This housing carries a small robot's drive wheel and the gears that turn it. The robot needs 100,000 a year.

Datum: the wheel's axis, and a plane 4 mm inboard of the tyre's inner edge. Inboard is positive, y is up.
- Wheel: 50 mm across, its middle at -11.5 mm. It takes 47 N when the robot is set down hard, and 0.26 N m at peak.
- Two bronze bushes, 10 mm outside and 6 mm long, lie at -12 to -6 mm and -4 to 2 mm.
- Two gear pins, 2 x 16 mm, stand at x ±7, y 12.1 mm, from -0.9 mm inward.
- Gears of 22.8 mm diameter turn on the axis and on both pins, between 2.2 and 14.3 mm. The gear on the pin at x 7 begins at 2.3 mm, and that on the pin at x -7 at 6.9 mm.
- A flat cover with the motor closes the case at 14.5 mm and must come off for repair.
- The hollow wheel leaves room outboard within radius 19.2 mm, as far as -13 mm. A felt washer round the shaft takes up the last 1 mm.
- Room in the robot: 44 mm wide, from y -14 to 27 mm. Ribs there locate the case by its outside, with 0.05 mm of play at each side at the top, opening to 0.4 mm at y -7 mm.
- Dust and grease are present.

The wheel pulls on the case from outside, so the bushes sit in a nose that reaches into the hollow wheel. The load then falls on the outer bush instead of on a long overhang. At the nose's root, 47 N x 11.5 mm over a section modulus of 268 mm³ gives 2 MPa, which moulded ABS carries easily.

The floor around the nose is only 1.8 mm thick and would flex. Two gussets, 1.7 mm thick, spread the moment toward the case's upper and lower walls. They slope down from the nose to clear the wheel.

The box is 42.4 x 40.2 mm with 1.6 mm walls, leaving 0.7 to 1.2 mm between gears and walls. Four corner bosses take thread-forming screws for the cover. The upper two come within 0.23 mm of the gears' tips, so their size and place must be measured on the first mouldings. So must the box's width: it can easily vary by 0.1 mm, which is all the play that the ribs leave at the top.

Both bushes share one bore. It is moulded small and reamed to 9.93 mm in one pass, which puts them in line with a press fit. The pin holes are 1.98 mm and grip the pins.

The part in build123d (millimetres):

```python
"""Wheel gear case."""

import math
from build123d import *

WALL = 2
DRAFT, FINE_DRAFT = 1, 0.01  # degrees on the taller pin seat; mm a mm on the screws' pilot holes
THIN_COVE = 0.8
RIB_COVE = 0.5
PILOT = 2.3
BOSS_D = 6
MODULE = 0.5
PINION_TEETH = 12
WHEEL_TEETH = 44
CENTRES = MODULE * (PINION_TEETH + WHEEL_TEETH) / 2
CASE_T = 1.8
CASE_WALL = 1.6
CASE_H = 14.5
SECOND_Z = (2.3, 7, 10)
FIRST_Z = (6.9, 11.1, 14.1)
PIN_D = 2
PIN_FLOOR = -0.9
PIN_BOSS = 4.4
BUSH_SEAT = 9.93
NOSE_D = 15
WHEEL_NOSE = 12
GUSSET_X = 2.8
WHEEL_AXES = [(0, 0), (CENTRES / 2, CENTRES * math.sin(math.pi / 3)), (-CENTRES / 2, CENTRES * math.sin(math.pi / 3)), (0, 0)]
WHEEL_CASE, WHEEL_CASE_Y, WHEEL_CASE_HOLES = (42.4, 40.2), 6.2, (34.6, 32.4)
RIM_R = 21
WHEEL_GAP = 4


def paired(*points):
    """Each point and its mirror image across x = 0."""
    return [(side * p[0], *p[1:]) for p in points for side in (1, -1)]


def grid(w, h, y=0):
    return paired((w / 2, y - h / 2), (w / 2, y + h / 2))


def discs(points, d, plane=Plane.XY):
    with BuildSketch(plane) as sketch:
        with Locations(*[p[:2] for p in points]):
            Circle(d / 2)
    return sketch.sketch


def plates(points, w, h, r=0, plane=Plane.XY):
    with BuildSketch(plane) as sketch:
        with Locations(*points):
            RectangleRounded(w, h, r) if r else Rectangle(w, h)
    return sketch.sketch


def disc(d, x=0, y=0):
    return discs([(x, y)], d)


def plate(w, h, r=0, x=0, y=0):
    return plates([(x, y)], w, h, r)


def level(edges, *heights):
    """Those of the edges that lie level at one of these heights."""
    return edges.filter_by(lambda edge: any(all(abs((edge @ t).Z - z) < 0.001 for t in (0, 0.3, 0.7)) for z in heights))


def corners(piece, hand):
    """The edges at which two faces of a piece meet in a sharp corner: an outside one (1) or an inside one (-1)."""
    met, sharp = {}, ShapeList()
    for face in piece.faces():
        for edge in face.edges():
            normal = face.normal_at(edge @ 0.5)
            if edge in met and hand * normal.cross(met[edge]).dot(edge % 0.5) > 0.3:
                sharp.append(edge)
            met[edge] = normal
    return sharp


def inside_corners(piece):
    return corners(piece, -1)


def prism(sketch, z0, z1, draft=0, mode=Mode.ADD, end=0):
    """Extrudes a sketch on XY from z0 to z1, up or down, narrowing on the way by the draft; end is the radius of the edges at z1."""
    with BuildPart() as solid:
        extrude(sketch, abs(z1 - z0), taper=draft)
        if end:
            fillet(level(solid.edges(), abs(z1 - z0)), end)
    return add(Pos(0, 0, z0) * (solid.part if z1 > z0 else solid.part.mirror(Plane.XY)), mode=mode)


def cut(sketch, z0, z1, draft=0, end=0):
    return prism(sketch, z0, z1, draft, Mode.SUBTRACT, end)


def turned(profile, mode=Mode.ADD, at=((0, 0),)):
    """Revolves a profile of (radius, z) points about upright axes."""
    with BuildPart() as solid:
        with BuildSketch(Plane.XZ):
            Polygon(*profile, align=None)
        revolve(axis=Axis.Z)
    return add([Pos(*p[:2]) * solid.part for p in at], mode=mode)


def pilots(points, mouth, end, mode=Mode.SUBTRACT, d=PILOT):
    """Pilot holes for the thread-forming screws, each with a lead-in and a little draft."""
    lead = math.copysign(0.4, end - mouth)
    turned([(0, mouth), (d / 2 + 0.4, mouth), (d / 2, mouth + lead), (d / 2 - FINE_DRAFT * abs(end - mouth), end), (0, end)], mode, points)


def case_inside(axes, nose):
    """The nose that holds the bushes, and the seats of the two gear pins."""
    seat = BUSH_SEAT / 2
    turned([(0, 0), (NOSE_D / 2, 0), (NOSE_D / 2 - 0.15, 0.4 - nose), (NOSE_D / 2 - 0.55, -nose), (0, -nose)])
    prism(discs(axes[1:3], PIN_BOSS), 0, -WALL, 3)
    prism(disc(PIN_BOSS, *axes[1]), CASE_T, SECOND_Z[0] - 0.1)
    prism(disc(PIN_BOSS, *axes[2]), CASE_T, FIRST_Z[0] - 0.1, DRAFT)
    turned([(0, -nose), (seat, -nose), (seat, CASE_T - 0.4), (seat + 0.4, CASE_T), (0, CASE_T)], Mode.SUBTRACT)  # reamed
    cut(discs(axes[1:3], PIN_D - 0.02), PIN_FLOOR, CASE_H)


WHEEL_CASE_SCREWS = grid(*WHEEL_CASE_HOLES, WHEEL_CASE_Y)


def wheel_case_room(inset):
    return plate(WHEEL_CASE[0] - 2 * inset, WHEEL_CASE[1] - 2 * inset, 3, y=WHEEL_CASE_Y)


with BuildPart() as case:
    prism(plate(*WHEEL_CASE, 3.9, y=WHEEL_CASE_Y), CASE_H, 0, 0.7, end=CASE_WALL)
    with BuildSketch(mode=Mode.PRIVATE) as room:  # between the four screw bosses
        add(wheel_case_room(CASE_WALL) - discs(WHEEL_CASE_SCREWS, BOSS_D - 0.3))
        fillet(room.vertices(), THIN_COVE + 0.3)
    cut(room.sketch, CASE_H, CASE_T, 0.7, THIN_COVE)
    low, high = [WHEEL_CASE_Y + side * (WHEEL_CASE[1] / 2 - CASE_WALL - 0.8) for side in (-1, 1)]
    with BuildPart():  # gussets carry the wheel's moment from the nose to the case's walls
        prism(plates(paired((GUSSET_X, WHEEL_CASE_Y)), 1.7, high - low), 0, -9, 0.7)
        with BuildSketch(Plane.YZ):
            Polygon((low, 0), (low, -3), (-NOSE_D / 2, -8), (NOSE_D / 2, -8), (RIM_R - 3, 0.7 - WHEEL_GAP), (high, -2), (high, 0), align=None)
        extrude(amount=NOSE_D, both=True, mode=Mode.INTERSECT)
    case_inside(WHEEL_AXES, WHEEL_NOSE)
    fillet(inside_corners(case).filter_by(lambda edge: -7 < edge.center().Z < -2), RIB_COVE + 0.1)  # gussets to nose
    fillet(level(inside_corners(case), 0), RIB_COVE)
    pilots(WHEEL_CASE_SCREWS, CASE_H, CASE_T)

result = case.part
```
